Pins are needed for both ends of a small hydraulic ram that lifts a trolley off its path. One pin should serve both places, and a fitter must be able to take it out with hand tools. We use 240 a year.

- The ram pushes with up to 9.8 kN. Its eyes are bored 16.05 mm.
- Upper end: an eye 49 mm wide between two sheets, each 4 mm thick and 50 mm apart. Overall width 58 mm.
- Lower end: an eye 39 mm wide between two plates, each 8 mm thick and 40 mm apart. Overall width 56 mm; a 2 mm shim may make it up to 58.
- The holes in sheets and plates are 16.2 mm.
- The ram swings very little. Water and grit reach the pin.

The upper end governs, because the sheets stand furthest apart. Taking the load as spread over the 49 mm eye, the bending moment is 9800 × (54/4 − 49/8) = 72 N m. On a 15.92 mm pin that makes about 180 MPa. Heat-treated 42CrMo4 carries this easily, and shear is only 25 MPa.

I turn the pin from bar with a head of 21 mm by 3 mm, so it needs a retainer at one end only. A groove 59.5 mm under the head takes a standard 16 mm circlip, which comes out with pliers. Over the 58 mm stack this leaves 1.5 mm of end play. The total length under the head is 64 mm, enough to back up the groove.

The tip has a 1 mm chamfer, to find its way through the far hole. Zinc plating keeps the pin from rusting in.

CAD program (FreeCAD, mm):

```python
"""Transfer pin."""

import FreeCAD as App
import Part
from FreeCAD import Vector

TUBE_50 = (50, 50, 4, 6)
LEAD_IN = 1  # chamfer on pins and bores
WALL_T = 4
PIN_PLAY = 0.08  # H8/d8 before plating
CIRCLIPS = {25: (23.9, 1.2, 3, 4.4), 16: (15.2, 1, 2.2, 3.7)}  # DIN 471: groove, thickness, width, lug
CLIP_PLAY = 1.5
RAM_PIN = 16
RAM_GRIP = TUBE_50[0] + 2 * WALL_T + CLIP_PLAY


def headed_pin(diameter, length, head, grip):
    """The head stands on z = 0; a circlip's groove starts at the grip."""
    shank = Part.makeCylinder((diameter - PIN_PLAY) / 2, length, Vector(0, 0, -length))
    pin = shank.fuse(Part.makeCylinder(head[0] / 2, head[1])).removeSplitter()
    ends = [e for e in pin.Edges
            if abs(e.CenterOfMass.z + length) < 1e-4 or abs(e.CenterOfMass.z - head[1]) < 1e-4]
    pin = pin.makeChamfer(LEAD_IN, ends)

    groove, thickness = CIRCLIPS[diameter][:2]
    width = thickness + 0.1
    base = Vector(0, 0, -grip - width)
    ring = Part.makeCylinder(diameter, width, base).cut(Part.makeCylinder(groove / 2, width, base))
    return pin.cut(ring)


result = headed_pin(RAM_PIN, RAM_GRIP + 4.5, (21, 3), RAM_GRIP)  # diameter, length, head, grip
Part.show(result)
```
